- Joins a spoke to the guard hoop of a small quadcopter.
- Hoop: round carbon rod, 2.5 mm, bent to a radius of 508.75 mm.
- Spoke: the same rod, straight here. It comes from inside the hoop in the same plane, and the two axes cross at 69.3 degrees. Take the crossing as datum; the spoke ends 3.5 mm short of it.
- Half of the spokes lean the other way, and one shape should serve both.
- The connector is threaded on from the hoop's end; neither rod may be drilled or notched.
- Load: a push of 10 N on the hoop, which may all reach one connector.
- It is the outermost point of the craft and brushes walls.
- 800 a year, eight to a craft.

Neither rod may be cut, so both are bonded into plain round seats. Each seat is 2.8 mm, which leaves 0.15 mm all round for adhesive and lets the slightly curved hoop through.

The spoke's socket is 15.5 mm deep. A 10 N pull spreads over about 120 mm² of bond, under 0.1 MPa. It is 4.6 mm outside, a wall of 0.9 mm. The socket's floor stops the spoke and leaves about 1.5 mm of nylon before the hoop's hole.

The hoop runs through an eye 7 mm long and 5 mm outside, set at the crossing angle. The shape is the same above and below the plane of the rods, so turned over it fits a spoke that leans the other way. One part covers all eight places.

The nose is rounded to 1.5 mm, because it meets walls first. A blind hole and a through hole at an odd angle are simple to print in nylon powder.

CAD program (OpenSCAD, mm):

```openscad
// Hoop connector.

$fn = 96;
eps = 0.01;

HOOP_D = 1020;
ROD_D = 2.5;
HOOP_R = (HOOP_D - ROD_D) / 2;
ROD_SEAT = 2.8;
SPOKE_ROOT = 176;
SPOKE_Y = 2.6;
SPOKE_LEAD = 37;
SPOKE_R = 330;
SPOKE_BEND = 35;
SPOKE_SHORT = 3.5;
BEND_END = [SPOKE_ROOT + SPOKE_LEAD + SPOKE_R * sin(SPOKE_BEND), SPOKE_Y + SPOKE_R * (1 - cos(SPOKE_BEND))];
SPOKE_WAY = [cos(SPOKE_BEND), sin(SPOKE_BEND)];
SPOKE_RUN = sqrt(pow(BEND_END * SPOKE_WAY, 2) + pow(HOOP_R, 2) - BEND_END * BEND_END) - BEND_END * SPOKE_WAY;
KNOT = BEND_END + SPOKE_WAY * SPOKE_RUN;
KNOT_ANGLE = atan2(KNOT[1], KNOT[0]);
TEE_D = 4.6;
TEE_L = 19;
TEE_NOSE = 4;
TEE_EYE = 7;
NOSE_R = 1.5;

// Half section of the stem: [radius, position along the stem].
module profile() {
    polygon(concat(
        [[0, TEE_NOSE]],
        [for (a = [90 : -3.75 : 0])
            [TEE_D / 2 - NOSE_R + NOSE_R * cos(a), TEE_NOSE - NOSE_R + NOSE_R * sin(a)]],
        [[TEE_D / 2, -TEE_L + 0.3],
         [TEE_D / 2 - 0.2, -TEE_L],
         [ROD_SEAT / 2, -TEE_L],
         [ROD_SEAT / 2, -SPOKE_SHORT],
         [0, -SPOKE_SHORT]]
    ));
}

module eye() {
    rotate([90, 0, KNOT_ANGLE - SPOKE_BEND]) children();
}

module tee() {
    difference() {
        union() {
            rotate([0, 90, 0]) rotate_extrude() profile();
            eye() cylinder(r = TEE_D / 2 + 0.2, h = TEE_EYE, center = true);
        }
        eye() cylinder(r = ROD_SEAT / 2, h = TEE_EYE + 2 * eps, center = true);
    }
}

tee();
```
